The frame of a small classroom rover carries 0.41 kg in all, gets knocked off tables, and is needed 4,000 times a year. Measured ahead of its rear edge, it takes two drives at 22 mm (and two more at 105 mm later, in the caster's place, since drives reach in to 17.5 mm from the centre line, where its wheel would strike them), whose 22.8 x 12.3 mm bodies pass out through the sides 13 mm below the deck's top, with ears against the inside, 35.5 mm from the centre line, on M2 screws 28 mm apart that react 0.147 N m; a caster at 97 mm on four M3 screws, 30 x 24 mm, whose wheel sweeps a radius of 28 mm; two M3 posts at 7.5 mm, 54 mm apart; and a circuit board on M2 screws 21 mm left at 7.5 mm and 18.2 mm right at 55 mm. Motor leads come up through the deck, and a servo with the drives' body and ears sits across the nose, its shaft, 5.4 mm off its middle, on the centre line.

Everything bolts to either a deck or two upright sides, so one folded sheet does it: 1.5 mm 5052-H32, laser cut, bent twice and anodised. It takes falls by denting, and 4,000 a year need no press tool.

The sides are 74 mm apart outside, which puts their inner faces on the drives' ears. They drop 25 mm only in two lobes around the drive windows and rise to 7.5 mm between them. Each window is 23.5 x 13 mm, a loose fit for the body, and starts 3.5 mm below the bend, so bending doesn't distort it. At stall each ear screw sees 0.147 / 0.028 = 5.3 N, which the sheet hardly notices.

One cross slot, 58 mm long, takes both posts and a board screw. Three slots draw together ahead of it; the right one takes the other board screw, and the motor leads come up through it and the middle one. The folds end at 127 mm, and the flat nose carries the servo window, 5.4 mm to the right.

CAD program (build123d, mm):

```python
"""Chassis. The nose points to -y and the rover's left is +x; the rear edge lies at y = 0 and the deck's top at z = 0."""

from build123d import *

M2_CLEAR, M3_CLEAR = 2.2, 3.2
SHEET, BEND_R = 1.5, 1.5
CHASSIS_L, CHASSIS_W, CHASSIS_H = 156, 74, 25
FLANGE_L, FLANGE_WAIST = 127, 7.5
LOBE_TOP, LOBE_FOOT, LOBE_R, WAIST_R = 44, 34, 7, 2
LOBE_YS = (-LOBE_TOP / 2, -FLANGE_L + LOBE_TOP / 2)
WINDOW_L, WINDOW_W, WINDOW_DROP, EAR_PITCH = 23.5, 13, 13, 28  # micro servo, 9 g size
NOSE_W, NOSE_TIP_W, NOSE_KINK_Y, NOSE_KINK_R, NOSE_TIP_R = 60, 44.5, -136, 15, 2.5
NOSE_WINDOW_Y = -131.5
NOSE_SLOT = [(20.2, -136.5), (23.2, -136.5), (18.6, -149.5), (16.6, -146)]
SLOT_W, SLOT_R = 3.2, 0.4
CROSS_SLOT_Y, CROSS_SLOT_L, NOTCH_W, NOTCH_Y = -7.5, 58, 10.5, -13.7
FAN_YS, FAN_XS = (-30, -80), (27, 9)
SPARE_HOLE = (20, -78)
DECK_HALF = CHASSIS_W / 2 - SHEET - BEND_R
STAGES = [(0.2, 10, 44), (0.2, 14, 40), (0.3, 10, 26), (0.4, 8, 19)]
OUTPUT_X = STAGES[3][0] * sum(STAGES[3][1:]) / 2
SWIVEL_Y = -97
CASTER_HOLES = (30, 24)
SIDES = (1, -1)


def mirrored(points):
    """An outline from its half at +x."""
    return [*points, *((-x, y) for x, y in reversed(points))]


def corners(x, y):
    return [(sx * x, sy * y) for sx in SIDES for sy in SIDES]


def outline(points, plane=Plane.XY):
    """A polygon on a plane; a third number rounds that corner."""
    with BuildSketch(plane) as shape:
        with BuildLine():
            Polyline([p[:2] for p in points], close=True)
        make_face()
        for x, y, radius in (p for p in points if len(p) > 2):
            fillet(shape.vertices().sort_by_distance((x, y, 0))[0], radius)
    return shape.sketch


def servo_window():
    with BuildSketch() as window:
        RectangleRounded(WINDOW_L, WINDOW_W, SLOT_R)
        with GridLocations(EAR_PITCH, 0, 2, 1):
            Circle(M2_CLEAR / 2)
    return window.sketch


def deck_face():
    """The flat between the two bends, with the nose."""
    edge = [(DECK_HALF, 0), (DECK_HALF, -FLANGE_L), (NOSE_W / 2, -FLANGE_L, SLOT_R), (NOSE_W / 2, NOSE_KINK_Y, NOSE_KINK_R), (NOSE_TIP_W / 2, -CHASSIS_L, NOSE_TIP_R)]
    rear, front = CROSS_SLOT_Y + SLOT_W / 2, CROSS_SLOT_Y - SLOT_W / 2
    cross_slot = mirrored([(CROSS_SLOT_L / 2, rear), (CROSS_SLOT_L / 2, front), (NOTCH_W / 2, front), (NOTCH_W / 2, NOTCH_Y)])
    nose_slot = [*mirrored(NOSE_SLOT[:3])[:-1], *((-x, y) for x, y in (NOSE_SLOT[0], NOSE_SLOT[3])), NOSE_SLOT[3]]
    fan = [[(side * x + way * SLOT_W / 2, y) for way, (x, y) in zip((1, 1, -1, -1), [*zip(FAN_XS, FAN_YS), *zip(FAN_XS[::-1], FAN_YS[::-1])])] for side in (1, 0, -1)]
    with BuildSketch() as deck:
        add(outline([*edge, *((-x, *rest) for x, *rest in reversed(edge))]))
        for slot in (cross_slot, nose_slot, *fan):
            add(outline([(*p, SLOT_R) for p in slot]), mode=Mode.SUBTRACT)
        with Locations((-OUTPUT_X, NOSE_WINDOW_Y)):  # a sensor servo's shaft would stand on the centre line
            add(servo_window(), mode=Mode.SUBTRACT)
        with Locations(*caster_holes(), *mirrored([SPARE_HOLE])):
            Circle(M3_CLEAR / 2, mode=Mode.SUBTRACT)
    return deck.sketch


def caster_holes():
    return [(x, SWIVEL_Y + y) for x, y in corners(CASTER_HOLES[0] / 2, CASTER_HOLES[1] / 2)]


def flange_face():
    """A side flange below its bend, in y and in z from the deck's top."""
    top, (rear, front) = -SHEET - BEND_R, LOBE_YS
    lobe = lambda y: [(y + LOBE_FOOT / 2, -CHASSIS_H, LOBE_R), (y - LOBE_FOOT / 2, -CHASSIS_H, LOBE_R)]
    waist = [(rear - LOBE_TOP / 2, -FLANGE_WAIST, WAIST_R), (front + LOBE_TOP / 2, -FLANGE_WAIST, WAIST_R)]
    with BuildSketch() as flange:
        add(outline([(0, top), (0, -FLANGE_WAIST, LOBE_R), *lobe(rear), *waist, *lobe(front), (-FLANGE_L, -FLANGE_WAIST, LOBE_R), (-FLANGE_L, top)]))
        with Locations([(y, -WINDOW_DROP) for y in LOBE_YS]):
            add(servo_window(), mode=Mode.SUBTRACT)
    return flange.sketch


with BuildPart() as chassis:
    with BuildSketch(Plane.YZ.offset(CHASSIS_W / 2 - SHEET)):
        add(flange_face())
    extrude(amount=SHEET, dir=(1, 0, 0))
    with BuildSketch(Plane.XZ):
        with Locations((DECK_HALF, -SHEET - BEND_R)):
            Circle(BEND_R + SHEET)
            Circle(BEND_R, mode=Mode.SUBTRACT)
            Rectangle(BEND_R + SHEET, BEND_R + SHEET, align=Align.MIN, mode=Mode.INTERSECT)
    extrude(amount=FLANGE_L, dir=(0, -1, 0))
    mirror(about=Plane.YZ)
    extrude(deck_face(), SHEET, dir=(0, 0, -1))

result = chassis.part
```
